We need the beam that runs across a 12 t cart's frame and passes the load to its wheels. One design serves both axles; 120 a year.

Measure from its middle. The side beams' flange tips stand at ±655 mm. The deck lies 80 mm above, and the frame's underside is 80 mm below. Lengthwise girders, 160 mm square, are welded to its upright faces at ±305 mm.

At the caster axle, two hangers 180 mm wide, with inner faces 160 mm apart, grip it at the middle and push up with as much as 58 kN in all. At the drive axle, wheels at ±570 mm push up with as much as 34 kN each, through pads under it from 175 to 715 mm out.

A cable tube of 25.4 mm outside diameter must cross it lengthwise to the cart, 150 mm to one side and at mid-height. Indoor use, painted.

The deck and the frame's underside fix the height at 160 mm, and the hangers fix the width. What remains is the section. A channel would give the second hanger no wall to weld to, so I take square box, 160 x 160 with an 8 mm wall, in S355. It is sawn to 1,310 mm to meet both side beams.

The caster axle bends it with 29 kN x 0.305 m = 8.8 kN m, and the drive axle with 34 kN x 0.265 m = 9.0 kN m. With a section modulus of about 223 cm³ that is 40 MPa, well below the 355 MPa yield.

The cable tube passes through a 26 mm hole in both upright walls. At mid-height the bending stress is nearly nil, so the hole costs little strength. A 25.5 mm hole would leave 0.1 mm of slack, too little for the tube to slide in before it is welded: a welded tube can be that much over size, and the two holes stand 160 mm apart. At 26 mm the slack is 0.6 mm, and the weld covers the 0.3 mm left all round.

CAD program (build123d, mm):

```python
"""Cross member, from its middle: it lies along x with y up, and the cable tube crosses it along z."""

from build123d import *

DECK_W = 1500
OVERHANG = 15
BEAM_W = 80
BEAM_WALL = 8
BOX, BOX_R = 160, 16  # girders and cross members
HALF_Y = DECK_W / 2 - OVERHANG
INNER_Y = HALF_Y - BEAM_W
CONDUIT_Y = -150
CONDUIT_HOLE = 26  # the 25.4 tube slides in, and the weld covers the gap


def box_section(length):
    with BuildPart() as tube:
        with BuildSketch(Plane.YZ):
            RectangleRounded(BOX, BOX, BOX_R)
            RectangleRounded(BOX - 2 * BEAM_WALL, BOX - 2 * BEAM_WALL, BOX_R - BEAM_WALL, mode=Mode.SUBTRACT)
        extrude(amount=length / 2, both=True)
    return tube.part


with BuildPart() as member:
    add(box_section(2 * INNER_Y))
    with Locations((CONDUIT_Y, 0)):
        Cylinder(CONDUIT_HOLE / 2, 2 * BOX, mode=Mode.SUBTRACT)

result = member.part
```
